The front casters of an 11 kg robotic mower swivel on upright 8 mm steel stems, and this bearing piece guides a stem in the plastic chassis. Each stem passes through a boss 34 mm long, with one piece in either end. From each end face the hole starts at 14.15 mm and narrows by 0.6° a side to mid-length. Below, the caster fork's ring, 15.5 mm across, pushes up with 54 N and must stay 2 mm off the boss; above, a retaining clip lies 2.4 mm off it. Side load is about 70 N in normal running and 460 N if the caster jams on a kerb. Mud and water reach it, and nobody will oil it. The yearly need is 120,000.

It turns slowly, wet and without oil, so I choose acetal, which runs dry on steel and hardly swells in water.

The body is 14 mm across and 12 mm long. It tapers by the same 0.6° as the hole, which keeps 0.15 mm of play along its length and releases it from the mould. A 2 mm flange, 20 mm across, sets the gap to the fork and takes its thrust. One shape serves both ends of the boss.

The bore is 8.15 mm at the flange and opens slightly inward, so the stem bears near the two flanges, the widest stance available. A kerb jam gives 460 / (8 × 14) = 4 MPa averaged over the bore. The taper puts more of that at the flange end, but such a jam is short and the stem isn't turning. A 0.5 mm chamfer leads the piece into its hole.

CAD program (build123d, mm):

```python
"""Caster bush. Two of them sit loosely in the tub, between the fork and the stem's clip; the flange lies under z = 0."""

import math
from build123d import *

DRAFT = 1
FINE_DRAFT = 0.6
LEAD_IN = 0.5
BUSH_D = 14
BUSH_LONG = 12
BUSH_FLANGE = (20, 2)
STEM_D = 8


def tan(degrees):
    return math.tan(math.radians(degrees))


def pin(d, z0, z1, at=(0, 0), draft=0):
    """A round boss or core pin that is d across at z0 and narrows toward z1 by its draft."""
    plane, high = Plane((*at[:2], z0), z_dir=(0, 0, math.copysign(1, z1 - z0))), abs(z1 - z0)
    return Solid.make_cone(d / 2, d / 2 - high * tan(draft), high, plane) if draft else Solid.make_cylinder(d / 2, high, plane)


with BuildPart() as bush:
    add([pin(BUSH_D, 0, BUSH_LONG, draft=FINE_DRAFT), pin(BUSH_FLANGE[0], 0, -BUSH_FLANGE[1], draft=DRAFT)])
    add(pin(STEM_D + 0.15, -BUSH_FLANGE[1], BUSH_LONG, draft=-FINE_DRAFT), mode=Mode.SUBTRACT)
    chamfer(bush.faces().sort_by(Axis.Z)[-1].edges(), LEAD_IN)

result = bush.part
```
